- Job: lets the user see a coloured flag through the front wall of a breaker pole, and closes that opening.
- Datum: the pole's outer side face and the front face of the wall.
- The wall is 1.4 mm thick. Its opening is 2.36 mm high and runs 6.98 mm inward from the side face, where it is open.
- The case splits 3.7 mm from the side face, parallel to it, so the piece can be laid in before the case is closed.
- The wall above and below may be grooved by up to 0.6 mm.
- The flag sweeps past 0.4 mm behind the wall.
- It must not come out forward, backward or sideways, under a fingertip or a puff of arc gas.
- Indoor air, -40 to 40 °C; flame-retardant.
- 400,000 a year.

The user must see through it, so it is clear flame-retardant polycarbonate, injection moulded. It is 1.4 mm thick, flush with both faces of the wall, which keeps the flag's 0.4 mm free.

The body is 2.2 mm high and 6.9 mm long. A V-shaped edge stands out 0.4 mm above and below, at mid-thickness. In matching grooves it holds the window against a push from either side, without glue or clips.

The V edges stop 2 mm short of the side face. The shoulders this leaves keep the window from sliding out sideways once the case is closed.

The mould parts along the points of the V, whose slopes release freely. The gate sits on the inner end, which the wall hides.

The part in build123d (millimetres):

```python
"""Window.

X points forward, Y up and Z inward from the side face, which lies at Z = -8.8, half a pole from the origin.
The wall's front face lies at X = 0.7, and Y starts at the opening's mid-height.
"""

from build123d import *

POLE = 17.6
SIDE = POLE / 2
FLOOR = 7
WALL = 1.4
WINDOW_H = 2.2
WINDOW_FROM = -1.9


def outline(points):
    """A face from corners (x, y) or (x, y, radius)."""
    with BuildSketch() as sketch:
        with BuildLine():
            Polyline(*[p[:2] for p in points], close=True)
        make_face()
        for x, y, radius in (p for p in points if len(p) == 3):
            fillet(sketch.vertices().sort_by_distance((x, y, 0))[0], radius)
    return sketch.face()


def box(x0, y0, x1, y1):
    return Pos((x0 + x1) / 2, (y0 + y1) / 2) * Face.make_rect(abs(x1 - x0), abs(y1 - y0))


def prism(faces, z0, z1, taper=0, mode=Mode.ADD):
    """Extrudes faces of the XY plane from z0 to z1 in the part being built; a taper narrows them toward z1."""
    start = Plane((0, 0, z0), z_dir=(0, 0, z1 - z0))
    solids = [Solid.extrude(Pos(0, 0, z0) * face.face(), (0, 0, z1 - z0)) for face in (faces if isinstance(faces, list) else [faces])]
    add([s.draft(s.faces() - s.faces().filter_by(Plane.XY), start, taper) if taper else s for s in solids], mode=mode)


play = 0

x, y = WALL / 2 + 2 * play, WINDOW_H / 2 + play
with BuildPart() as part:
    prism(box(-x, -y, x, y), WINDOW_FROM + play, -SIDE)
    # V edges, held in grooves of the case
    prism(outline([(-x, -y), (0, -y - 0.4), (x, -y), (x, y), (0, y + 0.4), (-x, y)]), WINDOW_FROM + play, -FLOOR + 0.2 - play)

result = part.part
```
